Each track unit is built on one side member next to the robot's body. Positions are (y to the rear, z up from the ground), in mm.
- Hub motor at (−188, 205): M12 axle with 10 mm flats. At each end, a close-fitting arm takes 14 N·m to an M5 screw at (−188, 165).
- Track pivot at (−80, 143): 30 mm spigot, six M6 on a 50 mm circle; 190 N and 27 N·m about its axis, triple on bumps.
- Roller axles with M6 ends at z 49, y −182, −38, 106 and 250. The last moves 15 forward and 10 back.
- Tension bar: M6 at y 184, z 36 and 62. The jack nuts just ahead of it need a spanner.
- Slide rail: five M5 at z 36, from y −158, 94 apart.
- Controller: four M4, 68 × 28, round (26, 118).
- Cover: M5 at (−165, 106), (−35, 152), (34, 60), (152, 76).
- Motor lead: 14 mm grommet at (−136, 112).

Belt lugs pass 64.8 mm from the motor's centre and 32 mm from the end rollers' centres. Outdoor use; 120 a year.

Everything here bolts to one plane, so a flat plate does it: 5 mm aluminium 5052, laser-cut and powder coated. The laser cuts all the holes in one go, which keeps rollers and motor in line.

The outline is a band drawn round three circles, 50 mm in radius at the motor and 26 mm at the end rollers. That leaves 14.8 and 6 mm to the belt's lugs.

The motor's hole has 0.2 mm of play on the flats, so the closer arm takes the torque. This hole must be masked for the coating: 0.06 to 0.1 mm of powder on each flat would use up 0.12 to 0.2 mm of that play. At the plate's own edge 14 N·m would press with 3 × 14,000 / (2 × 3.32² × 5) = 380 MPa, about twice what this alloy bears. At the plate's tapped M5 hole, 40 mm away, it is 14,000 / 40 = 350 N, or 14 MPa on the thread's side.

The rear roller has a slot with 25 mm of travel. A 36 mm square window ahead of the tension bar lets a spanner in. Three triangular windows, with 5 mm corner radii, save mass between the loaded points.

The model, in build123d:

```python
"""Inner track plate."""

import math
from build123d import *

X, Y, Z = Vector(1, 0, 0), Vector(0, 1, 0), Vector(0, 0, 1)
CLEAR = {3: 3.4, 4: 4.5, 5: 5.5, 6: 6.6}
BELT_T = 6
RIB_H = 3
DRIVE = (-188, 205)
MOTOR_AXLE = 12
MOTOR_FLATS = 10
TORQUE_ARM = (40, 13, 7, 5)  # length, end radii and thickness
ROLLER_D = 80
ROLLER_Z = ROLLER_D / 2 + BELT_T + RIB_H
ROLLERS = [(-182 + 144 * k, ROLLER_Z) for k in range(4)]
PLATE_T = 5
PLATE_R = (50, 26)
TENSION_Y = ROLLERS[3][0] - 66
TENSION_BAR = (15, 40)
TENSION_SCREWS = 26
TENSION_SLOT = (-15, 10)  # run in, the rear roller leaves 31 mm of slack to fit the belt; run out, it takes up 17 mm
SLIDE_SCREWS = [(-158 + 94 * k, 36) for k in range(5)]
SPANNER_WINDOW = (36, 36, 6)  # to the jack screws and their nuts
PLATE_WINDOWS = [[(-142, 88), (-110, 42), (-78, 88)], [(44, 90), (72, 44), (100, 90)], [(84, 128), (84, 100), (146, 100)]]  # triangles in the inner plate
WINDOW_R = 5
CONTROLLER_AT = (26, 118)
CONTROLLER_SCREWS = (68, 28)
LEAD_HOLE = (-136, 112)
MOTOR_LEAD_HOLE_D = 14
COVER_BOSSES = [(-165, 106), (-35, 152), (34, 60), (152, 76)]
PIVOT = (-80, 143)
AXLE_PILOT = (30, 4)
AXLE_PCD = 50
TORQUE_SCREW = (DRIVE[0], DRIVE[1] - TORQUE_ARM[0])


def along(point, way, x_dir=None):
    """The place at point whose z points along way; its y points up where it can."""
    way = Vector(way)
    return Plane(Vector(point), x_dir or (Z.cross(way) if abs(way.Z) < 0.99 else X), way).location


def ring(pcd, count, start=0):
    return [(pcd / 2 * math.cos(a), pcd / 2 * math.sin(a)) for a in (math.radians(start + 360 * k / count) for k in range(count))]


def grid(size, centre=(0, 0)):
    return [(centre[0] + a * size[0] / 2, centre[1] + b * size[1] / 2) for a in (1, -1) for b in (1, -1)]


def outline(corners):
    """A polygon of corners (x, y, radius)."""
    with BuildSketch() as sketch:
        with BuildLine():
            Polyline(*(c[:2] for c in corners), close=True)
        make_face()
        for x, y, radius in corners:
            if radius:
                fillet(sketch.vertices().sort_by_distance((x, y, 0))[0], radius)
    return facing_up(sketch.face())


def facing_up(face):
    return face if face.normal_at().Z > 0 else -face


def tangent_angles(circles):
    """For circles (centre, radius) in anticlockwise order: the outward direction of the run from each to the next."""
    return [math.atan2(b[1] - a[1], b[0] - a[0]) - math.acos((r - s) / math.dist(a, b)) for (a, r), (b, s) in zip(circles, circles[1:] + circles[:1])]


def wrapped(circles):
    """The face inside a band drawn tight round the circles."""
    angles = tangent_angles(circles)
    on = lambda k, a: Vector(circles[k][0]) + Vector(math.cos(a), math.sin(a)) * circles[k][1]
    with BuildSketch() as sketch:
        with BuildLine():
            for k, angle in enumerate(angles):
                before = angles[k - 1]
                ThreePointArc(on(k, before), on(k, before + (angle - before) % math.tau / 2), on(k, angle))
                Line(on(k, angle), on((k + 1) % len(circles), angle))
        make_face()
    return facing_up(sketch.face())


def prism(face, plane, start, end, mode=Mode.ADD):
    """Extrudes a face drawn in (y, z) for "x", (x, z) for "y" or (x, y) for "z" from start to end along that axis."""
    base, way = {"x": (Plane.YZ, X), "y": (Plane.XZ, Y), "z": (Plane.XY, Z)}[plane]
    extrude(Pos(way * start) * (base * face), end - start, dir=way, mode=mode)


def bore(points, way, diameter, depth):
    """Holes that enter at points, against way."""
    with Locations(*(along(p, way) for p in points)):
        Cylinder(diameter / 2, depth, align=(Align.CENTER, Align.CENTER, Align.MAX), mode=Mode.SUBTRACT)


def track_outline(radii):
    return wrapped([(DRIVE, radii[0]), (ROLLERS[0], radii[1]), (ROLLERS[-1], radii[1])])


def axle_hole(play):
    """The hole for the hub motor's flatted axle."""
    with BuildSketch() as sketch:
        Circle(MOTOR_AXLE / 2 + play)
        Rectangle(MOTOR_FLATS + play, MOTOR_AXLE + 1, mode=Mode.INTERSECT)
    return sketch.sketch


def track_plate():
    """The outline with all openings but the triangular windows and the holes for pivot, controller and motor lead."""
    hole = axle_hole(0.2)
    with BuildSketch() as sketch:
        add(track_outline(PLATE_R))
        with Locations(*ROLLERS[:-1], *((TENSION_Y, ROLLER_Z + s * TENSION_SCREWS / 2) for s in (1, -1))):
            Circle(CLEAR[6] / 2, mode=Mode.SUBTRACT)
        with Locations((ROLLERS[-1][0] + sum(TENSION_SLOT) / 2, ROLLER_Z)):
            SlotCenterToCenter(TENSION_SLOT[1] - TENSION_SLOT[0], CLEAR[6], mode=Mode.SUBTRACT)
        with Locations(DRIVE):
            add(hole, mode=Mode.SUBTRACT)
        with Locations((TENSION_Y - (TENSION_BAR[0] + SPANNER_WINDOW[0] + 1) / 2, ROLLER_Z)):
            RectangleRounded(*SPANNER_WINDOW, mode=Mode.SUBTRACT)
        with Locations(*COVER_BOSSES, *SLIDE_SCREWS):
            Circle(CLEAR[5] / 2, mode=Mode.SUBTRACT)
        with Locations(TORQUE_SCREW):
            Circle(5 / 2, mode=Mode.SUBTRACT)  # M5
        with Locations((-112, 200)):
            Circle(26 / 2, mode=Mode.SUBTRACT)
    return sketch.sketch


blank, windows = track_plate(), [outline([(*p, WINDOW_R) for p in corners]) for corners in PLATE_WINDOWS]
with BuildPart() as part:
    prism(blank, "x", -PLATE_T / 2, PLATE_T / 2)
    for window in windows:
        prism(window, "x", -PLATE_T / 2, PLATE_T / 2, Mode.SUBTRACT)
    for places, diameter in (([PIVOT], AXLE_PILOT[0] + 0.25), ([Vector(PIVOT) + p for p in ring(AXLE_PCD, 6)], CLEAR[6]), ([LEAD_HOLE], MOTOR_LEAD_HOLE_D),
                             (grid(CONTROLLER_SCREWS, CONTROLLER_AT), CLEAR[4])):
        bore([(PLATE_T / 2, *tuple(p)[:2]) for p in places], X, diameter, PLATE_T)

result = part.part
```
